A contactor's 230 V coil, 3,600 turns of 0.16 mm enamelled wire, needs a carrier that also holds the magnet down. From the magnet's axis and the mounting face: the E core's centre leg is 18 x 14 mm, its outer legs start 17 mm up and down, its yoke ends at 14.5 mm and its poles at 29.5. The armature's equal leg slides 5.5 mm in from the front. Two rubber pads, 13 mm to each side, press forward at 14.8 mm with about 35 N each, and harder at every closing. The housing can bear on the part at 45.5 mm depth, 31 mm below and 41 mm above the axis. A 26.4 mm return spring stands on it at 36.5 mm. Two brass terminal plates, 8.2 x 7.6 x 1.2 mm, with M3.5 clamp screws, sit 14 mm aside and 35.3 mm up, front faces at 40.7 mm; a 6.5 mm screw boss passes between them. Behind each plate stands its tapped collar, 4.7 mm across and 1.2 mm long, and a solder tail 3 mm wide runs from the plate's lower edge down to 24 mm above the axis.

Winding, insulation and hold-down go into one injection moulding of PBT-GF30 V0, which is stiff, insulates well and hardly swells with moisture. The flanges are 36.6 x 32.6 mm, 0.7 mm clear of the outer legs. Between them lies a winding room about 18.7 mm long and 7.5 deep; the wire's 72 mm² of copper fills roughly half of it.

Round the fixed leg the bore narrows by its draft from 18.7 x 14.7 mm to 18.4 x 14.4 at the rear, where 0.2 mm is left on each side. It opens to 19.6 x 15.6 where the armature slides, with a lead-in at the mouth.

The front flange extends into a frame. Two ribs on it, 1.2 mm thick and 8.5 high, carry the pads' push from the middle to the ends, where feet below and a bar above bear on the housing. Pockets 8.3 mm wide grip the barbed terminal plates, and windows in the frame let the coil's leads through to them. A low collar centres the return spring. Two slides form the winding room.

The part in CadQuery (millimetres):

```python
"""Bobbin."""

import cadquery as cq

HEIGHT = 83
WALL, THIN, DRAFT, PLAY = 1.8, 1.2, 0.5, 0.2
EDGE_R = 0.8
BLEND = 0.3
SNUG = 0.1
END = HEIGHT / 2
PITCH = 14
BOTH = (1, -1)
PLATE_Z = 7
SEAM_Z = 45.5
M35_D = 3.5
MAIN_END = 31.5
SCREW_Y = 35.3
BOSS_D = 6.5
LEAD_IN = 0.5
STACK = 18
CORE_H = 22
CENTRE_LEG = 14
CORE_FLOAT = 0.5
CORE_Z = PLATE_Z + CORE_FLOAT
POLE_Z = CORE_Z + CORE_H
RING_W = 1.4
SHADED = 4
RING_WINDOW = (STACK + 1, SHADED + PLAY)
RING = [size + 2 * RING_W for size in RING_WINDOW]
BOBBIN_Z, FLANGE_T, FLANGE = (14.8, 36.5), 1.5, (36.6, 32.6)
FORMER, FORMER_T, FORMER_R, BUILD = (21.6, 17.6), 1, 1.5, 7.1
FLARE = 0.15  # of the winding room, by its draft
WINDING_ROOM = (BOBBIN_Z[0] + FLANGE_T - FLARE, BOBBIN_Z[1] - FLANGE_T + FLARE)
RETURN_SPRING = 26.4
TERMINAL_Z, TERMINAL_T, TERMINAL_PAD = 39.5, 1.2, (8.2, 7.6)
PAD_Z = TERMINAL_Z + TERMINAL_T
CRADLE_W = 11.4
CRADLE_Y = (29.8, 31.3)
TAIL_W = 3
BARRIER_Y = 19.4
BARRIER_Z = 44.5
LEAD_WINDOW = (20.5, 26.5)
FRAME_Y, FRAME_RIB, FRAME_RIB_X, ENTRY_W, FOOT_W, HUMP_Y = (-29.3, 39.4), 8.5, 16.3, 8.8, 6, 28
BAR_W = 2 * PITCH - ENTRY_W  # between the coil wire entries


def span(size, middle=0):
    return middle - size / 2, middle + size / 2


def side(sign, first, last, middle=0):
    return middle + sign * first, middle + sign * last


def block(x, y, z, along="z", r=0, draft=DRAFT):
    """Extrudes a rectangle through the span named by along, narrowing by the draft as it goes."""
    name, u, v, (start, stop) = {"x": ("YZ", y, z, x), "z": ("XY", x, y, z)}[along]
    outline = cq.Sketch().rect(abs(u[1] - u[0]), abs(v[1] - v[0]))
    if r:
        outline = outline.vertices().fillet(r)
    prism = cq.Workplane("XY").placeSketch(outline).extrude(abs(stop - start), taper=draft)
    plane = cq.Plane.named(name)
    origin = plane.toWorldCoords((sum(u) / 2, sum(v) / 2, start))
    place = cq.Plane(origin, plane.xDir, plane.zDir * (stop - start)).location
    return cq.Workplane(obj=prism.val().moved(place))


def boss(x, y, d, z):
    """Extrudes a circle through the span z, narrowing by the draft as it goes."""
    plane = cq.Plane((x, y, z[0]), (1, 0, 0), (0, 0, z[1] - z[0]))
    return cq.Workplane(plane).circle(d / 2).extrude(abs(z[1] - z[0]), taper=DRAFT)


rear, front = BOBBIN_Z
under, window = front - FLANGE_T, RING[0] / 2 + BLEND

# spool and frame
bobbin = (
    block(span(FLANGE[0]), span(FLANGE[1]), (rear + FLANGE_T, rear), r=BUILD)
    .union(block(span(FORMER[0]), span(FORMER[1]), (rear, under), r=FORMER_R, draft=0))
    .union(block(span(FLANGE[0]), FRAME_Y, (under, front), r=EDGE_R))
)
for s in BOTH:
    for sy in BOTH:
        bobbin = bobbin.cut(
            block(side(s, FLANGE[0] / 2, 0), side(sy, FORMER[1] / 2 - FLARE, FLANGE[1] / 2 + 1), WINDING_ROOM, "x")
        )
    bobbin = (
        bobbin
        # terminal pocket, a rest for the tail, and a barrier between tail and magnet
        .union(block(span(CRADLE_W, s * PITCH), (CRADLE_Y[0], FRAME_Y[1]), (under, SEAM_Z - PLAY)))
        .union(block(span(2 * TAIL_W - PLAY, s * (PITCH + PLAY)), (LEAD_WINDOW[1] - PLAY, HUMP_Y), (front, TERMINAL_Z)))
        .union(block(side(s, window, PITCH - TAIL_W / 2 - SNUG), (BARRIER_Y, CRADLE_Y[1] - PLAY), (front, BARRIER_Z)))
        # rib and foot that hold the magnet down
        .union(block(span(THIN, s * FRAME_RIB_X), (THIN - MAIN_END, CRADLE_Y[1] - PLAY), (front, front + FRAME_RIB)))
        .union(block(span(FOOT_W, s * PITCH), (PLAY - MAIN_END, 1 - HUMP_Y), (under, front)))
        .union(block(span(FOOT_W, s * PITCH), (PLAY - MAIN_END, WALL - MAIN_END), (under, SEAM_Z)))
    )

mouth = [size - 2 * FORMER_T for size in FORMER]
bobbin = (
    bobbin
    # label bar between the coil terminals
    .union(block(span(BAR_W), (FRAME_Y[1] - BLEND, END - PLAY), (under, SEAM_Z)))
    # window for the screw boss, spring seat and bore
    .cut(block(span(2 * BOSS_D), (HUMP_Y + 2, FRAME_Y[1] - 2 * PLAY), (front, under), r=EDGE_R))
    .union(boss(0, 0, RETURN_SPRING + 2 * (PLAY + THIN), (front, front + FLANGE_T)))
    .cut(boss(0, 0, RETURN_SPRING + 2 * PLAY, (front + FLANGE_T, front)))
    .cut(block(span(STACK + 4 * PLAY), span(CENTRE_LEG + 4 * PLAY), (front, rear)))
    # where the armature runs the bore is wider, and has a lead-in
    .cut(block(span(mouth[0]), span(mouth[1]), (front, POLE_Z - 1)))
    .cut(block(span(mouth[0] + 2 * LEAD_IN), span(mouth[1] + 2 * LEAD_IN), (front, under), draft=30))
)
for s in BOTH:
    bobbin = (
        bobbin
        # windows for the outer legs and the coil's leads
        .cut(block(span(2 * window - PLAY), side(s, FLANGE[1] / 2, HUMP_Y - WALL), (front, under), r=EDGE_R))
        .cut(block(span(TAIL_W, s * PITCH), LEAD_WINDOW, (TERMINAL_Z, under)))
        # room for the clamp; the seat grips the pad's barbs, and takes the screw's torque and, by the collar, the wire's pull
        .cut(block(span(ENTRY_W, s * PITCH), (CRADLE_Y[1], END), (SEAM_Z, PAD_Z - PLAY)))
        .cut(block(span(TERMINAL_PAD[0] + SNUG, s * PITCH), (CRADLE_Y[1] + SNUG, END), (PAD_Z, TERMINAL_Z)))
        .cut(block(span(TAIL_W + 2 * PLAY, s * PITCH), (HUMP_Y + 1, SCREW_Y), (SEAM_Z, TERMINAL_Z)))
        .cut(boss(s * PITCH, SCREW_Y, M35_D + TERMINAL_T, (TERMINAL_Z, under)))
    )

result = bobbin
```
